In a table-top ball launcher a round cable joins the base to a head that is turned by hand. At each end of it a small clamp must hold the jacket, so that no pull reaches the plug.

- Cable: 5 mm outside, soft jacket.
- Seat: two bosses, 6.6 mm across and 12 mm apart, one on each side of the cable. Their tops are level with the cable's top, and they take 2.9 mm thread-forming screws.
- Below the cable, midway between the bosses, a fixed rib 1.8 mm wide already presses 0.6 mm into the jacket.
- The jacket is to be squeezed to 3.8 mm in all.
- The clamp stays under load for years, indoors, and must come off for service.
- Two in each launcher, 20,000 a year.

The rib below takes 0.6 mm of the 1.2 mm squeeze, so the clamp has to supply the other 0.6. It does so with a tooth 5 mm long and 1.8 mm wide, straight above the rib. The jacket is pinched at one place rather than flattened over a length.

The body is a bar of 19 x 7 x 3 mm with round ends about its two 3.2 mm holes, which leaves 1.9 mm of wall round each. It lands on the bosses, so the squeeze is set by the parts and not by the screwdriver.

PA6 is tough enough for a thin bar that is screwed down at both ends and pushed up in the middle. The piece is injection moulded: tooth and holes all point along the draw, and the tooth's flanks slope by 20°, so a plain two-plate mould makes it.

The model, in build123d:

```python
"""Cord clamp."""

from build123d import *

DRAFT = 0.6  # degrees, on the bar's sides and holes
CLEAR_D = 3.2
CLAMP_L, CLAMP_W, CLAMP_T, CLAMP_HOLES = 19, 7, 3, [(-6, 0), (6, 0)]  # cord clamp at each end of the head cable
CLAMP_RIB = 1.8
CLAMP_BITE = 0.6
CABLE_D = 5

with BuildPart() as clamp:
    with BuildSketch(Plane.XY.offset(CLAMP_T)):
        SlotOverall(CLAMP_L, CLAMP_W)
        with Locations(*CLAMP_HOLES):
            Circle(CLEAR_D / 2, mode=Mode.SUBTRACT)
    extrude(amount=-CLAMP_T, taper=DRAFT)
    with BuildSketch():  # tooth
        Rectangle(CABLE_D, CLAMP_RIB)
    extrude(amount=-CLAMP_BITE, taper=20)

result = clamp.part
```
